A dresser's front rail spans 1642 mm between its end uprights and carries two posts, 281 mm either side of the middle. Without help it would sag and pull the door openings out of square. Design the block that holds it up.

The rail's underside is 46 mm above the floor, and the rail is 22 mm thick. A nylon glide, 44 x 16 x 3 mm, goes under the block at the middle, its two 3 mm screws 28 mm apart. In front, its back in line with the rail's face, is a 20 mm plinth board made in two halves. They join in a 45° scarf, which crosses the centre line and, seen from the front, comes out 10 mm to the right of it at the back. The block must also hold that joint together. The plinth takes 3.5 mm screws 35 mm either side of the centre, 25 mm above the floor.

Expect up to 140 kg, standing still, in a kitchen that is sometimes damp. 200 a year.

A pine block fills the 43 mm between glide and rail. It is as thick as the rail, 22 mm, so the load passes straight down, and the 16 mm glide has 3 mm of wood on either side.

Its length comes from the second task. At 120 mm it reaches 70 mm behind the left half of the plinth and 50 mm behind the right, as the scarf comes out 10 mm off centre, and it leaves 25 mm of wood beyond each screw. Glue and one screw a side then hold the joint closed. The screws are countersunk at the back.

Under the rail, 140 kg is 1370 N on 120 × 22 mm, or 0.5 MPa. On the glide it is about 2 MPa, the highest pressure in the block.

It is sawn from the frame stock and bored in a jig. The glide's pilots are 2.1 mm wide and 15 mm deep.

The part in CadQuery (millimetres):

```python
"""Centre foot. Carries the middle of the bottom rail, so that the door openings stay square, and backs the plinth's scarf."""

import cadquery as cq

FRAME_T = 22
PILOT = {2.5: 1.8, 3: 2.1, 3.5: 2.5, 4: 2.8, 6: 4.2}  # drill for each wood thread
GLIDE_H = 3
GLIDE_SCREWS = 28
APRON_Z = 46
CENTRE_FOOT_L, FOOT_SCREW_X, FOOT_SCREW_Z = 120, 35, 25  # foot behind the plinth's joint


def countersink(body, points, screw):
    return body.pushPoints(points).cskHole(screw + 0.5, 2 * screw, 90)


foot = (
    cq.Workplane("XY", origin=(0, 0, GLIDE_H))
    .box(CENTRE_FOOT_L, FRAME_T, APRON_Z - GLIDE_H, centered=(True, False, False))
)
foot = countersink(
    foot.faces(">Y").workplane(origin=(0, FRAME_T, FOOT_SCREW_Z)),
    [(-FOOT_SCREW_X, 0), (FOOT_SCREW_X, 0)],
    3.5,
)
foot = (
    foot.faces("<Z")
    .workplane(origin=(0, FRAME_T / 2, GLIDE_H))
    .pushPoints([(-GLIDE_SCREWS / 2, 0), (GLIDE_SCREWS / 2, 0)])
    .hole(PILOT[3], 15)
)

result = foot
```
